A first-person-view camera, 22 mm wide and 12 g in mass, tilts by hand in the nose of a quadcopter, between a pair of these side pieces. Taking the lower body plate's upper face as zero, the pivot is at 14 mm and the upper plate's underside at 30 mm. Both plates are 1.6 mm thick and have slots of 6.3 × 1.9 mm, centred 2 mm behind the pivot. An M2 screw passes through each piece into the camera's side, with a spring under its head that presses with about 15 N, and the friction must hold the angle. The plates are screwed together over 30 mm standoffs. 400 pieces are needed a year.

Nothing here is heavily loaded: the camera weighs 12 g and the spring presses with 15 N. What matters is that the piece stands firm without screws of its own. I rout it from 1.6 mm glass-epoxy sheet, which fits the 1.9 mm slots.

A 6 mm tenon at each end locates it. The shoulders are 30.08 mm apart, 0.04 mm proud of the standoffs at each end, so the body plates nip the piece when they are screwed down. The tenons end 0.1 mm short of the plates' outer faces. Small dog-bones of 0.55 mm radius at their roots let the shoulders seat.

The pivot hole is 2.2 mm for the M2 screw, and the flat face round it is the friction surface. The outline bulges toward the front below the pivot. A 4 mm hole above the pivot and a short slot below it complete the piece.

CAD program (build123d, mm):

```python
"""Cheek, drawn flat: x runs from front to rear and y upward. The lower plate's upper face, the brief's zero, lies at y = 43.5, and the pivot at x = -112."""

from build123d import *

PLATE_T = 1.6  # stock glass-epoxy sheet
FLOOR_Z, BAY_H = 43.5, 30
DECK_Z = FLOOR_Z + BAY_H
M2_CLEAR = 2.2
SLOT_PLAY = 0.2
NIP = 0.04  # a cheek stands so much proud of the standoffs at each end
RELIEF_R = 1.1
TENON_RELIEF_R = 0.55
PIVOT_Y = -112
PIVOT_Z = 57.5
CHEEK_TENON_Y, CHEEK_TENON_L = -110, 6
CHEEK_FRONT, CHEEK_BACK, CHEEK_HOLE_RISE, CHEEK_HOLE_D = -118, -105, 10, 4


def rounded(corners):
    """A face through corners of x, y and radius."""
    if sum(a[0] * b[1] - b[0] * a[1] for a, b in zip(corners, corners[1:] + corners[:1])) < 0:
        corners = corners[::-1]
    with BuildSketch() as face:
        Polygon(*[corner[:2] for corner in corners], align=None)
        for x, y, radius in corners:
            if radius:
                fillet(face.vertices().sort_by_distance((x, y, 0))[0], radius)
    return face.sketch


def reliefs(corners, radius=RELIEF_R):
    """Dog-bones in inside corners, each given as x, y and the two directions in which it is open."""
    inset = 0.68 * radius
    with BuildSketch() as face:
        with Locations(*[(x + dx * inset, y + dy * inset) for x, y, dx, dy in corners]):
            Circle(radius)
    return face.sketch


def tenon_roots(middle, length, level, way):
    return [(middle + side * length / 2, level, side, way) for side in (1, -1)]


low, high = FLOOR_Z - NIP, DECK_Z + NIP
with BuildPart() as cheek:
    with BuildSketch():
        add(rounded([(CHEEK_FRONT, low, 1.5), (CHEEK_BACK + 1, low, 0.5), (CHEEK_BACK - 1, PIVOT_Z, 30), (CHEEK_BACK + 1, high, 0.5), (CHEEK_FRONT, high, 1.5),
                     (CHEEK_FRONT + 1.5, PIVOT_Z + 3, 30), (CHEEK_FRONT - 2, FLOOR_Z + 6, 6)]))
        with Locations((CHEEK_TENON_Y, (FLOOR_Z + DECK_Z) / 2)):
            RectangleRounded(CHEEK_TENON_L, BAY_H + 2 * PLATE_T - SLOT_PLAY, 0.5)
        add(reliefs(tenon_roots(CHEEK_TENON_Y, CHEEK_TENON_L, low, -1) + tenon_roots(CHEEK_TENON_Y, CHEEK_TENON_L, high, 1), TENON_RELIEF_R), mode=Mode.SUBTRACT)
        with Locations((PIVOT_Y, PIVOT_Z)):
            Circle(M2_CLEAR / 2, mode=Mode.SUBTRACT)
            with Locations((0, CHEEK_HOLE_RISE)):
                Circle(CHEEK_HOLE_D / 2, mode=Mode.SUBTRACT)
            with Locations((0, -6)):
                SlotOverall(6, 2.4, mode=Mode.SUBTRACT)
    extrude(amount=PLATE_T)

result = cheek.part
```
